- Closes a wafer box. Wafers inside stay clean, latches work outside. Datum: middle of the face; depths count inward.
- Outline 365 x 307, R21. The frame's step, 32 deep, reaches 17 in from the outline.
- Port: pins 9 across at (70, 105) and, with play along the diagonal, (-70, -105), 11 long; suction cups round these and at (-70, 105).
- Latches at x ±129: cam R34, bore 18.4, front 9.1 deep; tips 17.5 x 7 leave top and bottom edges; covers 31 wide, 76 at the cam, with side barbs 17 deep at y ±74, ±102, ±128.
- Gasket: root 8.1 to 10.7 in from the outline, seated 25 deep.
- Wafer retainer: rails to x ±57.5, door side 6 deep; tabs 18 x 2.2 to x ±61.5 at y ±33, ±94. It pushes out with 100 N, and 940 N in a drop.
- Vent sleeve: 12 mm hole, 3 mm wall, at (89, -108).
- Contents visible; no metal; washed; 70 °C; 100,000 a year.

Latch dust must stay out, so one unbroken 3 mm wall separates latches from wafers, with the vent as its only hole. It runs 22 mm deep at the latches and rises to the face in the middle. That leaves the retainer its room behind and gives the port flat suction faces. The pin holes are blind, 12 mm deep.

It is clear PC, injection moulded. Four slides form the rim's channel, the latch ports and the throats of the cover hooks.

A rib lands on the frame's step and so limits how far the gasket bends. Ribs behind the middle keep the door flat under the retainer's push, and two of them stop the retainer's bars in a drop.

Stepped ribs carry the retainer's rails, and gaps in their fences locate its tabs. Heads must hold the tabs, but no slide reaches inside the sealed wall. So eight 3 mm posts are moulded straight and heat-formed to 5.4 mm heads, which overlap the tabs by 1 mm.

The part in FreeCAD (millimetres):

```python
"""Door. A tray whose sealed wall keeps the latches outside and the retainer inside; formed: with the heads of the retainer's posts."""

import FreeCAD as App
import Part
from FreeCAD import Vector
from math import atan2, degrees, radians, tan

SHEET = 3
DRAFT = 0.6
PLAY = 0.3
STEP = 32
LEAD_IN = 1.5  # chamfers on the frame's mouth and on the door's back flange
DOOR_W, DOOR_H, DOOR_R = 365, 307, 21  # SEMI E62
KEY_X = 129
REG_X, REG_Y, REG_D, REG_DEPTH, SUCTION_R = 70, 105, 9.4, 12, 28.5  # SEMI E62 registration pins
FLOOR, RIM_OUT, RIM_IN = 22, 9.7, 12.5  # depth of the latch wells; rim wall, in from the door's edge
RIM_RIBS_X, RIM_RIBS_Y = (0, 40, KEY_X - 19, KEY_X + 19), (60,)
GROOVE = (8.1, 10.7)
GROOVE_TOP = 28.5
PLATEAU, MIDDLE_RIB, CROSS_RIB = 84, (11, 13.5), 40  # the middle ribs' x, and the depth at which they stop the bars in a drop
VENT = (89, -108)
VENT_D = 12
VENT_BAY = (74, -72)
GUARD_R = 31
BAR = 2.2
BAR_Z = 6
RAIL_X = (48.5, 57.5)
TAB_X, TABS, TAB_L = 61.5, (-94, -33, 33, 94), 18
TAB_PLAY, FENCE_Z = (0.4, 0.05, 0.05, 0.4), 9.5  # the middle tabs set the retainer in register with the slots
POST_D, HEAD = 3, (5.4, 2.1)  # the posts that hold the tabs, and their heads
CAM_R = 34
CAM_Z = 9.1
PIVOT_R = 9
TURN = 90
STOP_R, STOP_T = 20, 3.2  # ribs on cam and door that end the turn
ARM_W = 26
HINGE_Z = 14.5
HINGE_D = 4
TIP_W = 17.5
TIP_T = 7
NOSE_Z = 6.3
CRANK = [(141.6, 4.6), (145.6, 3.2), (149, 0)]  # y, and drop behind the nose: steep while the wafers slide, flat while they are clamped
COVER_T = 2.5
BARB_Z = 17
WING_PIN = (31.5, 42)
HOOKS, HOOK_X, HOOK_H, HOOK_BITE = (74, 102, 128), 15.8, 8, 0.5  # door hooks beside the cover, whose walls are pinched to free it
RIM_Y, COVER_X, SILL = DOOR_H / 2 - RIM_IN, ARM_W / 2 + PLAY, -NOSE_Z - CRANK[0][1] - TIP_T
SUCKERS = [(REG_X, REG_Y), (-REG_X, REG_Y), (-REG_X, -REG_Y)]  # the vent takes the fourth place
SIDES = (1, -1)
X, Z = Vector(1, 0, 0), Vector(0, 0, 1)


def four(x, y):
    return [(i * x, j * y) for i in SIDES for j in SIDES]


def fuse(shapes):
    return shapes[0].multiFuse(shapes[1:]).removeSplitter()


def place(x, y, angle=0):
    return App.Placement(Vector(x, y, 0), App.Rotation(Z, angle))


def polygon(points):
    return Part.Face(Part.makePolygon(points + points[:1]))


def ring(section):
    """A section (in from the edge, z) swept round the door's outline."""
    x, y = DOOR_W / 2 - DOOR_R, DOOR_H / 2 - DOOR_R
    parts = []
    for angle, w, h in ((0, x, y), (90, y, x), (180, x, y), (270, y, x)):
        profile = polygon([Vector(w, h + DOOR_R - u, z) for u, z in section])
        side = profile.extrude(Vector(-2 * w, 0, 0))
        corner = profile.revolve(Vector(w, h, 0), Vector(0, 0, -1), 90)
        parts += [side.rotated(Vector(), Z, angle), corner.rotated(Vector(), Z, angle)]
    return fuse(parts)


def frustum(start, end):
    """A drafted block between two level rectangles, each (x0, x1, y0, y1, z)."""
    (x0, x1, y0, y1, z0), (u0, u1, v0, v1, z1) = sorted([(*sorted(r[:2]), *sorted(r[2:4]), r[4]) for r in (start, end)], key=lambda r: r[4])
    return Part.makeWedge(x0, z0, -y1, -v1, u0, x1, z1, -y0, -v0, u1).rotated(Vector(), X, 90)


def block(x0, x1, y0, y1, z0, z1, draft=1):
    """A rib, boss or pocket that narrows from z0 to z1."""
    d = abs(z1 - z0) * tan(radians(draft))
    (x0, x1), (y0, y1) = sorted((x0, x1)), sorted((y0, y1))
    return frustum((x0, x1, y0, y1, z0), (x0 + d, x1 - d, y0 + d, y1 - d, z1))


def rim_places(xs, ys):
    """Places on the door's outline, y pointing out: along top and bottom, along the sides, and at the corners."""
    across = [place(0, 0, a) * place(s * x, DOOR_H / 2) for a in (0, 180) for x in xs for s in SIDES if x or s > 0]
    down = [place(0, 0, a) * place(s * y, DOOR_W / 2) for a in (90, 270) for y in ys for s in SIDES]
    corners = [place(i * (DOOR_W / 2 - DOOR_R), j * (DOOR_H / 2 - DOOR_R), degrees(atan2(-i, j))) * place(0, DOOR_R) for i, j in four(1, 1)]
    return across + down + corners


def plateau(inset, top):
    """The raised middle of the door, with suction faces round the pins; inset, the room behind it."""
    x, y, bay_x, bay_y = PLATEAU - inset, RIM_Y + 1 - 0.75 * inset, VENT_BAY[0] - inset, VENT_BAY[1] + inset
    depth = FLOOR + (SHEET if inset else 1) - top
    return fuse([block(-x, x, bay_y, y, -top, -top - depth, -1),
                 block(-x, bay_x, -y, y, -top, -top - depth, -1),
                 *[Part.makeCone(SUCTION_R - inset + 0.5, SUCTION_R - inset, depth, Vector(i, j, -top - depth)) for i, j in SUCKERS]])


def latch_seat():
    """Half of what carries a latch on the door: runners, the cover's hooks and pins, and the cam's stops."""
    parts = []
    for s in SIDES:
        parts.append(block(s * 10.3, s * 12.4, CAM_R + 3, HOOKS[-1] + 2, -FLOOR, -HINGE_Z - HINGE_D / 2 - 0.2 - PLAY))
        parts += [block(s * (HOOK_X - 0.1), s * (HOOK_X + 4), y - 1.5, y + 1.5, -FLOOR, HOOK_H - FLOOR) for y in HOOKS]
        parts.append(Part.makeCylinder(1.5, COVER_T, Vector(s * WING_PIN[0], WING_PIN[1], -FLOOR)))
        stop = block(PIVOT_R + 3, STOP_R, s * (STOP_T / 2 - 0.08), s * 1.5 * STOP_T, -FLOOR, 2.5 - FLOOR, 0)
        parts.append(stop.rotated(Vector(), Z, 90 + s * TURN / 2))
    return fuse(parts)


def latch_port():
    """Windows in the door's rim: one for the tip, flared to its crank, and two for the cover's end barbs, in line with the hooks' throats."""
    w = TIP_W / 2 + PLAY
    section = [(-1, 0), (0.9, 0), (4, -0.5), (4, TIP_T + 4), (0.2, TIP_T + 0.5), (-1, TIP_T + 0.5)]
    parts = [polygon([Vector(-w, RIM_Y + y, SILL - 0.03 + z) for y, z in section]).extrude(Vector(2 * w, 0, 0))]
    for s in SIDES:
        ends = ((HOOKS[0] - 2, 0.2, 3.3), (RIM_Y + 4, 0.9, 4.7))  # y, play beside the barbs, height
        window = frustum(*[(s * COVER_X, s * (HOOK_X + HOOK_BITE + play), 0.05 - BARB_Z, -BARB_Z - high, -y) for y, play, high in ends])
        parts.append(window.rotated(Vector(), X, 90))
    return fuse(parts)


def door_ribs(formed):
    """Behind the plateau: stiffening ribs, and a stepped rib for each rail of the retainer. Its ledge carries the rail, its fence takes
    the bars' thrust, and the gaps in the fence take the tabs, each under a post's head."""
    (middle, deep), rail = MIDDLE_RIB, RAIL_X[1]
    ends = [-RIM_Y, *[y + s * (TAB_L / 2 + play) for y, play in zip(TABS, TAB_PLAY) for s in (-1, 1)], RIM_Y]
    parts = [block(-1, 1, -RIM_Y, RIM_Y, -SHEET, -4.5)]
    for s in SIDES:
        parts += [block(s * x0, s * x1, -RIM_Y, RIM_Y, -SHEET, -z) for x0, x1, z in
                  ((middle - 1.1, middle + 1.1, deep), (rail - 1.3, rail + 1.7, BAR_Z), (REG_X - 1, REG_X + 1, 10))]
        parts += [block(s * rail, s * (rail + 1.7), y0, y1, -SHEET, -FENCE_Z) for y0, y1 in zip(ends[::2], ends[1::2])]
        parts += [block(s * (rail + 1), s * REG_X, y, y + 1.8 * (-1) ** k, -SHEET, -FENCE_Z) for k, y in enumerate(ends[1:-1], 1)]
        parts += [post(formed).translated(Vector(s * (TAB_X + 0.2 + POST_D / 2), y, 0)) for y in TABS]
    for x, y in [*four(PLATEAU - 1, CROSS_RIB), *[(x * (1 + (SUCTION_R - 1) / REG_X), y) for x, y in SUCKERS]]:
        parts.append(block(REG_X * x / abs(x), x, y - 1, y + 1, -SHEET, -SHEET - 6))
    return fuse(parts)


def door_gussets():
    """From the latches' hooks to the rim and to the plateau; round the vent, a rib and a guard instead."""
    parts = []
    for far in (DOOR_W / 2 - RIM_IN + 1, PLATEAU - 1):
        near = KEY_X + (COVER_X + 5) * (1 if far > KEY_X else -1)
        for i, y in [*four(1, HOOKS[0]), *four(1, HOOKS[2])]:
            if far > KEY_X or i < 0 or y > 0:
                parts.append(frustum((i * near, i * far, y - 1.1, y + 1.1, -FLOOR), (i * (far + (near - far) / 12), i * far, y - 0.8, y + 0.8, -2)))
    parts.append(block(PLATEAU - 1, VENT_BAY[0] + GUARD_R, VENT_BAY[1] + 2, VENT_BAY[1] + 4.4, -FLOOR, -2, DRAFT))
    low = 2.4 / 2
    top = low - (FLOOR - 2) * tan(radians(DRAFT))
    foot = Vector(GUARD_R, 0, -FLOOR)
    wall = polygon([Vector(GUARD_R - low, 0, -FLOOR), Vector(GUARD_R + low, 0, -FLOOR),
                    Vector(GUARD_R + top, 0, -2), Vector(GUARD_R - top, 0, -2)]).revolve(Vector(), Z, 100)
    end = Part.makeCone(low, top, FLOOR - 2, foot, Z, 180)
    for piece in (wall, end.rotated(foot, Z, 180), end.rotated(Vector(), Z, 100)):
        parts.append(piece.rotated(Vector(), Z, -70).translated(Vector(VENT_BAY[0], -REG_Y, 0)))
    return fuse(parts)


def pin_holes(grow):
    """A hole and a slot for the port's registration pins."""
    depth = REG_DEPTH + grow
    top = REG_D / 2 + grow
    low = top - depth * tan(radians(DRAFT))
    hole = Part.makeCone(low, top, depth, Vector(REG_X, REG_Y, -depth))
    middle = frustum((-1.5, 1.5, -top, top, 0), (-1.5, 1.5, -low, low, -depth))
    end = Part.makeCone(low, top, depth, Vector(0, 0, -depth), Z, 180).rotated(Vector(), Z, -90).translated(Vector(1.5, 0, 0))
    slot = fuse([middle, end, end.rotated(Vector(), Z, 180)])
    return [hole, slot.rotated(Vector(), Z, degrees(atan2(REG_Y, REG_X))).translated(Vector(-REG_X, -REG_Y, 0))]


def post(formed):
    """A post whose head holds one tab and leaves it room to tilt; the retainer bows out from under it, and a new one snaps in over its cone.
    No slide reaches inside the sealed wall, so the head is heat-formed."""
    stem = BAR_Z + BAR + PLAY - SHEET
    length = stem if formed else stem + 1.5 * POST_D
    pin = Part.makeCylinder(POST_D / 2, length, Vector(0, 0, -SHEET - length))
    if formed:
        pin = pin.fuse(Part.makeCone(POST_D / 2 + 0.2, HEAD[0] / 2, HEAD[1], Vector(0, 0, -SHEET - stem - HEAD[1])))
    return pin


formed = True

back, (g0, g1) = -FLOOR - SHEET, GROOVE
halves = [place(s * KEY_X, 0, a) for s in SIDES for a in (0, 180)]
rim = ring([(0, 0), (RIM_IN, 0), (RIM_IN + 0.3, -FLOOR), (16, -FLOOR), (16, back),  # face and wall of the rim
            (g1 + 2.2, back), (g1 + 2, -STEP), (g1 + 0.1, -STEP), (g1, back),  # rib that stops the door on the frame's step
            (g0, back), (g0 - 0.05, -GROOVE_TOP), (g0 - 1.9, -GROOVE_TOP), (g0 - 2, back),  # outer wall of the gasket groove
            (0.2 + LEAD_IN, back), (0.2, back + 1.7), (0.2, -FLOOR - 0.3), (RIM_OUT, -FLOOR), (RIM_OUT, -SHEET), (0, 0.3 - SHEET)])  # channel
floor = Part.makeBox(DOOR_W - 30, DOOR_H - 30, SHEET, Vector(15 - DOOR_W / 2, 15 - DOOR_H / 2, back))
floor = floor.makeFillet(DOOR_R - 15, [e for e in floor.Edges if abs(e.Length - SHEET) < 1e-6])
floor = floor.cut(Part.makeCylinder(VENT_D / 2, SHEET + 2, Vector(*VENT, back - 1)))
door = fuse([rim, floor])
door = fuse([door, plateau(0, 0), door_gussets()])
door = door.cut(plateau(SHEET, SHEET))

seat, port = latch_seat(), latch_port()
door = fuse([door, *[seat.transformed(p.toMatrix()) for p in halves]])
door = door.cut([port.transformed(p.toMatrix()) for p in halves])

pivots = []
for s in SIDES:  # cam pivots
    foot, height = Vector(s * KEY_X, 0, -FLOOR), FLOOR - CAM_Z - SHEET - 0.1
    pivots.append(Part.makeCone(PIVOT_R + 0.1, PIVOT_R, height, foot).cut(Part.makeCone(PIVOT_R - 2.1, PIVOT_R - 2, height, foot)))
door = fuse([door, *pivots])

rib = block(-1.1, 1.1, 1, FLOOR + 2, -RIM_OUT - 1, -0.5).rotated(Vector(), X, -90)
door = fuse([door, *[rib.transformed(p.toMatrix()) for p in rim_places(RIM_RIBS_X, RIM_RIBS_Y)]])
door = fuse([door, door_ribs(formed)])
door = fuse([door, *pin_holes(2.5)]).cut(pin_holes(0))  # blind, since the wall is sealed

result = door.removeSplitter()
Part.show(result)
```
